This drawer holds the savings in a toy robot's head and closes the head's back with its own rear wall. 100,000 a year.

Origin: the lock's axis at the head's outer surface; y up, z into the head. The opening runs from x = -25.6 to 25.6 mm and y = -44.1 to 9.1, in a dome of 260 mm radius that is highest at y = 0.5. Behind it a closed bay narrows from 51.8 wide, y = -44.4 to 9.5, at z = 10.3, to 50.6 wide, y = -43.8 to 8.9, at its end, z = 74.3. From the mouth to z = 51 a hood 33 mm wide raises its roof to y = 15.9, so that coins can fall over.

Coins fall in from above at z = 49 and total 300 g. They must stay off the lock. Its barrel is 9.9 across with a head 12.2 x 0.8 that should lie flush, and has a lug for a quarter turn. The key's bit, 1.8 thick, reaches 6.4 mm below the axis and must pass the wall; after the quarter turn it lies behind the wall and pulls the drawer out. Behind the wall a cam sweeps 12 mm round the axis, and the lock reaches to z = 16. A foam washer, 17 across, needs a flat seat at z = 2.1. The cam's screw is driven from the front.

300 g of coins is about 43 cm³ as plain discs, and loose coins need about twice that. The room ahead of the lock gives 48 x 50 x 51 mm, about 120 cm³, so I use the full height of the bay. A partition at z = 23 keeps the coins forward and leaves the lock its own space.

It is an ABS moulding with 1.1 mm side walls, open upward so that the box draws from its core; a slide forms the rear face and the lock's openings. The floor's front edge is bevelled and the rim slopes down to the front, so the drawer finds its way into the bay.

The rear wall follows the head's dome, with four raised ribs. It has a 10.3 mm bore, a sunk seat for the barrel's head and an arc notch that limits its lug to 90 degrees. A notch in front wall and partition, 5 mm wide with a round end, runs from 2.5 mm below the lock's axis up to the rim and passes the cam's screw and a screwdriver. The cam is lowered in from above and held behind the wall while the barrel is pushed through it from outside. A notch that let the cam on from the front would be 12 mm wide and 15 high, and would pass coins of up to 18 mm on the slant; 300 g lie about 36 mm deep, right up to its foot. This one starts 40 mm above the drawer's floor and is 12 mm high up to a roof at y = 9.5, under which it stops all coins wider than about 12 mm; a euro cent is 16 mm across.

The hood, though, leaves 7 mm open above the partition's rim, and coins can pass there to the lock when the toy is tipped or shaken. The partition can't be higher, as it must pass the opening. So a foam block 33 wide and 6.4 high must be glued into the hood from z = 11 to 23, level with the roof beside it; without it the drawer does not keep coins off the lock.

The model, in FreeCAD:

```python
"""Coin drawer. A deep open box whose back wall is the ribbed hatch. A partition keeps the coins forward and away from the lock.

The axes run as in the brief, but Y counts from the floor under the robot and Z from the neck's axis: the brief's origin lies at (0, 220.5, -49.3).
"""

import math
import FreeCAD as App
import Part
from FreeCAD import Vector

CORE_DRAFT = 0.6  # the box's walls and the washer's seat
RIB_DRAFT = 0.52  # long ribs and bosses take the least that draws, for the glossy walls that they stand on
SHUT_OFF = 3.0  # the edges of the notch, where the mould's halves shut on each other
HEAD_TOP = 244
BACK_Z = -49.3
BACK_H = 221
BACK_R = 260
HATCH_W, HATCH_BOTTOM, HATCH_TOP = 25.5, 176.5, 229.5
HATCH_RIBS, LOCK_H = (186.2, 193.4, 200.6, 207.8), 220.5
DRAWER_RIM = 229
DRAWER_FRONT = 25
DRAWER_BACK = -26
BANK_WALL = 1.1
DRAWER_LEAD = 2
DRIVER_NOTCH = (5, 218)  # width and foot: it passes the cam's screw and a screwdriver, but no coins where the roof over it is at 230
HATCH_INSIDE = (330, 233, -47.9)  # radius, height and depth of the hatch's inner face
BARREL_D = 10
BARREL_HEAD = (12.2, 0.8)  # it lies sunk in the hatch behind the key's bow
WASHER_SEAT = -47.2
KEY_BIT = (-6.4, 3.2)
KEY_WEB = 1.8

X_AXIS, Y_AXIS, Z_AXIS = Vector(1, 0, 0), Vector(0, 1, 0), Vector(0, 0, 1)


def slope(angle):
    return math.tan(math.radians(angle))


def box(x0, y0, x1, y1, r=0.0):
    return [(x0, y0, r), (x1, y0, r), (x1, y1, r), (x0, y1, r)]


def centred(w, h, r=0.0, at=(0, 0)):
    return box(at[0] - w / 2, at[1] - h / 2, at[0] + w / 2, at[1] + h / 2, r)


def outline(corners, inset=0.0, z=0.0):
    """The wire through convex corners (x, y, radius), anticlockwise, drawn in by inset."""
    arcs = []
    for before, (x, y, r), after in zip([corners[-1], *corners], corners, [*corners[1:], corners[0]]):
        a = Vector(x - before[0], y - before[1], 0)
        b = Vector(after[0] - x, after[1] - y, 0)
        a.normalize()
        b.normalize()
        turn = a.getAngle(b)
        inward = Vector(-a.y - b.y, a.x + b.x, 0)
        inward.normalize()
        corner = Vector(x, y, z) + inward * (inset / math.cos(turn / 2))
        r = max(r - inset, 0.2) if r else 0
        leg = r * math.tan(turn / 2)
        arcs.append((corner - a * leg, corner + inward * (r * (1 / math.cos(turn / 2) - 1)), corner + b * leg, r))
    edges = []
    for (start, middle, end, r), following in zip(arcs, [*arcs[1:], arcs[0]]):
        if r:
            edges.append(Part.Arc(start, middle, end).toShape())
        if (following[0] - end).Length > 1e-5:
            edges.append(Part.LineSegment(end, following[0]).toShape())
    return Part.Wire(edges)


def Pad(corners, root, tip, draft=CORE_DRAFT, edge=0.0, inset=0.0):
    """An outline extruded along Z from root to tip, narrowing by its draft, with a round edge at the tip."""
    solid = Part.makeLoft([outline(corners, inset, root), outline(corners, inset + abs(tip - root) * slope(draft), tip)], True, True)
    if edge > 0.1:
        solid = solid.makeFillet(edge, [e for e in solid.Edges if abs(e.CenterOfMass.z - tip) < 1e-4])
    return solid


def Rib(x0, y0, x1, y1, root, tip):
    """A rib from root to tip that fills the rectangle at its tip, and thickens toward its root."""
    return Pad(box(x0, y0, x1, y1), root, tip, RIB_DRAFT, inset=-abs(tip - root) * slope(RIB_DRAFT))


def upright(solid):
    """Turns a solid drawn in plan, so that its Y runs along Z and its Z runs down along Y."""
    return solid.rotated(Vector(0, 0, 0), X_AXIS, 90)


def ball(r, centre):
    """A sphere with its seam and poles out of the way of a crown that looks along Z."""
    return Part.makeSphere(r, centre, Y_AXIS)


def back_ball():
    return ball(BACK_R, Vector(0, BACK_H, BACK_Z + BACK_R))


def hatch_inside():
    r, high, deep = HATCH_INSIDE
    return ball(r, Vector(0, high, deep + r))


def drawer_body(inset, top):
    """The box's outline in plan, drafted from its floor up to top; its front edge below is bevelled as a lead-in."""
    half, lean, floor = HATCH_W - 0.25, (HATCH_TOP - top) * slope(CORE_DRAFT), HATCH_BOTTOM + 0.25
    plan = [(-half, -55, 0), (half, -55, 0), (half, DRAWER_FRONT, 3), (-half, DRAWER_FRONT, 3)]
    body = upright(Pad(plan, -top, -floor - inset, edge=0.8 * inset, inset=inset + lean))
    y = floor + inset / math.sqrt(2)
    z = DRAWER_FRONT - 0.5 - DRAWER_LEAD - inset / math.sqrt(2)
    bevel = Part.makePolygon([Vector(-30, y - 10, z - 10), Vector(-30, y + 10, z + 10), Vector(-30, y - 10, z + 10), Vector(-30, y - 10, z - 10)])
    return body.cut(Part.Face(bevel).extrude(Vector(60, 0, 0)))


DRAWER_NOSE_H = DRAWER_RIM - DRAWER_LEAD


def over_rim():
    """All that lies above the drawer's rim, which ramps down to the front as a lead-in, and the round-ended notch through which the cam's screw is driven."""
    wide, low = DRIVER_NOTCH
    top = wide / 2 + (HATCH_TOP + 1 - low) * slope(SHUT_OFF)
    notch = Pad([(-wide / 2, low, wide / 2), (wide / 2, low, wide / 2), (top, HATCH_TOP + 1, 0), (-top, HATCH_TOP + 1, 0)], DRAWER_BACK - 3, DRAWER_FRONT + 2, 0)
    side = [(-70, DRAWER_RIM), (DRAWER_FRONT - 10, DRAWER_RIM), (DRAWER_FRONT - 4, DRAWER_NOSE_H), (60, DRAWER_NOSE_H), (60, HEAD_TOP + 10), (-70, HEAD_TOP + 10)]
    profile = Part.makePolygon([Vector(-60, y, z) for z, y in [*side, side[0]]])
    return Part.Face(profile).extrude(Vector(120, 0, 0)).fuse(notch)


LOCK_SWING = 90
LUG_ANGLE = 20
BARREL_SEAT = BACK_Z + BARREL_HEAD[1]

hollow = drawer_body(BANK_WALL, HATCH_TOP + 1)
hollow = hollow.cut(upright(Rib(-30, DRAWER_BACK - BANK_WALL, 30, DRAWER_BACK, -HATCH_BOTTOM, -HATCH_TOP - 2)))
hollow = hollow.common(hatch_inside())


def walls(edge):
    """The edges round the partition and the hatch, but not those that run from back to front or lie at the open top."""
    centre = edge.CenterOfMass
    return centre.y < HATCH_TOP and centre.z < 0 and edge.BoundBox.ZLength < 8


rooms = [room.makeFillet(BANK_WALL / 2, [e for e in room.Edges if walls(e)]) for room in hollow.Solids]

drawer = drawer_body(0, HATCH_TOP - 0.25).common(back_ball())
for y in HATCH_RIBS:
    crown = BACK_Z + (BACK_H - y) ** 2 / (2 * BACK_R)
    drawer = drawer.fuse(Pad(centred(22.5, 3.4, 1.6, (0, y)), crown + 1.2, crown - 1, 5, 0.8))
drawer = drawer.cut([*rooms, over_rim().common(hatch_inside())])

# the washer's flat seat
seat = Part.makeBox(19, HATCH_TOP - LOCK_H - 0.3 + 12, 1, Vector(-9.5, -12, -1))
seat.Placement = App.Placement(Vector(0, LOCK_H, WASHER_SEAT), App.Rotation(X_AXIS, -CORE_DRAFT))
drawer = drawer.fuse(seat).removeSplitter()

# the barrel's bore and the seat of its head, with a quarter-turn notch for its lug and a slot for the key's bit
foot = Vector(0, LOCK_H, BACK_Z - 1)
depth = -46.5 - foot.z
bore = Part.makeCylinder((BARREL_D + 0.3) / 2, depth, foot)
head = Part.makeCylinder((BARREL_HEAD[0] + 0.3) / 2, BARREL_SEAT + 0.05 - foot.z, foot)
lug = Part.makeCylinder(BARREL_HEAD[0] / 2 + 0.15, depth, foot, Z_AXIS, LOCK_SWING + 2 * LUG_ANGLE)
lug = lug.rotated(foot, Z_AXIS, 90 - LUG_ANGLE)
slot = Part.makeBox(KEY_WEB + 0.6, 0.3 - KEY_BIT[0], depth, foot + Vector(-KEY_WEB / 2 - 0.3, KEY_BIT[0] - 0.3, 0))
for tool in (bore, head, lug, slot):
    drawer = drawer.cut(tool)

result = drawer.removeSplitter()
Part.show(result)
```
